Warm air leaves the robot through a round field of holes in its rear shell. A bracket is needed to hold the fan behind them.

Datum: the robot's vertical axis, rear at +y, z from the floor. The bracket hangs under a steel shelf whose underside is at z = 566, from two M3 threads at (±27, 170). The vent field is centred at x = 0, z = 520, and reaches 30 mm from there.

The fan is 60 × 60 × 15 mm, weighs 40 g, has a 56 mm air passage, and takes four M3 screws on a 50 mm square, driven from the rear. The shell's inside there has a 210 mm radius, and the fan's corners must not touch it. Trolley knocks shake the robot; nothing else loads the part. Quantity: 3,000 a year.

A plain angle does this: a 28 mm foot under the shelf and an upright face for the fan, laser-cut from DC01 and bent once.

The face stands at y = 190. The fan's far side is then at y = 205, and its corners, at x = ±30, lie at radius 207, more than 2 mm inside the shell; the screws' heads clear it by more than 1 mm. That keeps the fan close to the vents without contact.

A 56 mm hole matches the fan's air passage, so the bracket doesn't throttle it. The face is 70 mm wide and ends 35 mm below the fan's axis, which leaves 7 mm of metal beside the hole and 10 mm from each screw to the edge.

The load would allow thinner sheet. At 3.04 mm, however, the fan's M3 screws get six turns of thread in the bracket itself, and the fitter needs no nuts on the inner side.

The model, in CadQuery:

```python
"""Fan bracket, drawn upside down: z = 0 is the shelf's underside and z runs down the robot; y = 0 is the fan's face, at y = 190 in the robot."""

import cadquery as cq

FLOOR_T = 9.53  # 3/8 inch
DECK = 3.04  # 11 gauge
BEND_R = {DECK: 4}
CLEAR = {3: 3.4, 4: 4.5, 5: 5.5, 6: 6.6}  # ISO 273 medium
CASTER_H, PILLAR_L, SPACER_L, POST_L = 95, 104.3, 36, 315
FLOOR_TOP = CASTER_H + FLOOR_T
BASE_DECK_Z = FLOOR_TOP + PILLAR_L
BASE_DECK_TOP = BASE_DECK_Z + DECK
UPPER_DECK_Z = BASE_DECK_TOP + SPACER_L
UPPER_DECK_TOP = UPPER_DECK_Z + DECK
SHELF_Z = UPPER_DECK_TOP + POST_L
FAN_Z = 520
FAN_BRACKET_W = 70
BRACKET_FOOT = 28
BRACKET_EDGE = 8
FAN = (60, 15)
FAN_HOLES = 50


def angle(width, height):
    """An angle bracket: its foot lies on z = 0, and its face, at y = 0, looks along +y."""
    bend = BEND_R[DECK] + DECK
    sheet = (
        cq.Workplane("YZ")
        .moveTo(-BRACKET_FOOT, 0)
        .lineTo(-bend, 0)
        .tangentArcPoint((0, bend), relative=False)
        .lineTo(0, height)
        .lineTo(-DECK, height)
        .lineTo(-DECK, bend)
        .tangentArcPoint((-bend, DECK), relative=False)
        .lineTo(-BRACKET_FOOT, DECK)
        .close()
        .extrude(width / 2, both=True)
    )
    foot_screws = (
        cq.Workplane("XY")
        .pushPoints([(s * (width / 2 - BRACKET_EDGE), BRACKET_EDGE - BRACKET_FOOT) for s in (-1, 1)])
        .circle(CLEAR[3] / 2)
        .extrude(DECK)
    )
    return sheet.cut(foot_screws)


fan_openings = (
    cq.Workplane("XZ", origin=(0, 0, SHELF_Z - FAN_Z))
    .circle((FAN[0] - 4) / 2)
    .rarray(FAN_HOLES, FAN_HOLES, 2, 2)
    .circle(3 / 2)
    .extrude(DECK)
)

bracket = angle(FAN_BRACKET_W, SHELF_Z - FAN_Z + FAN_BRACKET_W / 2).cut(fan_openings)

result = bracket
```
